The end flange of our drum is pulled on by six M6 screws, but the shell's wall is too thin to take threads. Please design the loose part inside that they screw into.

All depths are from the shell's end. The bore is 121 mm for the first 25 mm, then 118 mm. A snap ring of 2.5 mm wire goes in after your part. Its groove is 2.65 mm wide and centred 13 mm deep, and half the wire stands out of it. Your part pulls against this wire from inside. The screws sit on a 106 mm circle, 60 degrees apart, and their tips reach 20 mm deep. On the same circle, midway between two screws, the flange has an M8 oil port that must stay open to the inside. The flange's 72 mm hub passes through the middle.

Each screw is tightened to 4 N m, about 3.3 kN. Hot oil surrounds the part; wash water doesn't reach it. We need 1,000 a year.

Six screws at 3.3 kN pull this ring against a round wire with 20 kN. It works in oil behind the seals, so plain S355 will do, turned from tube because the middle is open.

At 120.7 mm it slides into the bore, and its 90 mm bore clears the hub by 9 mm. The outer edge is a 45 degree cone, 1.5 mm long. It meets the wire at a slant and spreads it into its groove as the screws tighten. Both ends have this cone, so the ring can go in either way round.

The ring is 10 mm thick. Pushed to the bottom of the bore, its face lies about 15 mm deep, some 0.7 mm behind the groove, so the snap ring can be fitted. Drawn up, it gives each screw about 6.9 mm of thread: 3.3 kN / (π × 6 × 6.9 mm) is some 25 MPa.

Six 8 mm holes lie between the threads. In any of its six positions, one of them is behind the oil port.

The part in build123d (millimetres):

```python
"""Mounting ring. z = 0 is its face toward the flange, 13.1 mm from the shell's end when drawn up; z points out of the shell."""

from math import cos, radians, sin
from build123d import *

EDGE = 0.5
BOLT_R = 53
BOLTS = 6
FLANGE_SCREW = 6
PLUG_D = 8
PLUG_ANGLE = 90
MOUNT_D, MOUNT_BORE, MOUNT_T, MOUNT_CONE = 120.7, 90, 10, 1.5  # mounting ring


def polar(r, angle):
    return r * cos(radians(angle)), r * sin(radians(angle))


def circle_of(r, angles):
    return [polar(r, a) for a in angles]


BOLT_ANGLES = range(0, 360, 360 // BOLTS)
DRAIN_ANGLES = [PLUG_ANGLE + a for a in BOLT_ANGLES]


def outline(z, *steps, inside=False):
    """A turned outline as (radius, z) points: steps of (diameter, end[, chamfer]) from z on, with each standing edge chamfered."""
    out, beyond = (-1, 1000) if inside else (1, 0)
    sizes, points = [beyond, *(step[0] for step in steps), beyond], []
    for before, after, (d, end, *edge) in zip(sizes, sizes[2:], steps):
        edge, = edge or [EDGE]
        first, last = (min(edge, max(out * (d - other) / 2, 0)) for other in (before, after))
        points += [(d / 2 - out * first, z), (d / 2, z + edge * (first > 0)), (d / 2, end - edge * (last > 0)), (d / 2 - out * last, end)]
        z = end
    return list(dict.fromkeys((round(r, 4), round(z, 4)) for r, z in points))


MOUNT_OUT, MOUNT_IN = outline(-MOUNT_T, (MOUNT_D, 0, MOUNT_CONE)), outline(-MOUNT_T, (MOUNT_BORE, 0, 0), inside=True)


def turned(outside, inside=None, mode=Mode.ADD):
    """Revolves the section between two outlines, or between one and the axis."""
    with BuildSketch(Plane.XZ) as section:
        Polygon(*outside, *reversed(inside or [(0, outside[0][1]), (0, outside[-1][1])]), align=None)
    revolve(section.sketch, Axis.Z, mode=mode)


def holes(places, d, z, depth):
    """Holes from the face at z; a negative depth goes down."""
    with Locations(*[(x, y, z + depth / 2) for x, y in places]):
        Cylinder(d / 2, abs(depth), mode=Mode.SUBTRACT)


with BuildPart() as mount:
    turned(MOUNT_OUT, MOUNT_IN)
    holes(circle_of(BOLT_R, BOLT_ANGLES), FLANGE_SCREW, 0, -MOUNT_T)
    holes(circle_of(BOLT_R, DRAIN_ANGLES), PLUG_D, 0, -MOUNT_T)  # one of them lies behind the oil plug

result = mount.part
```
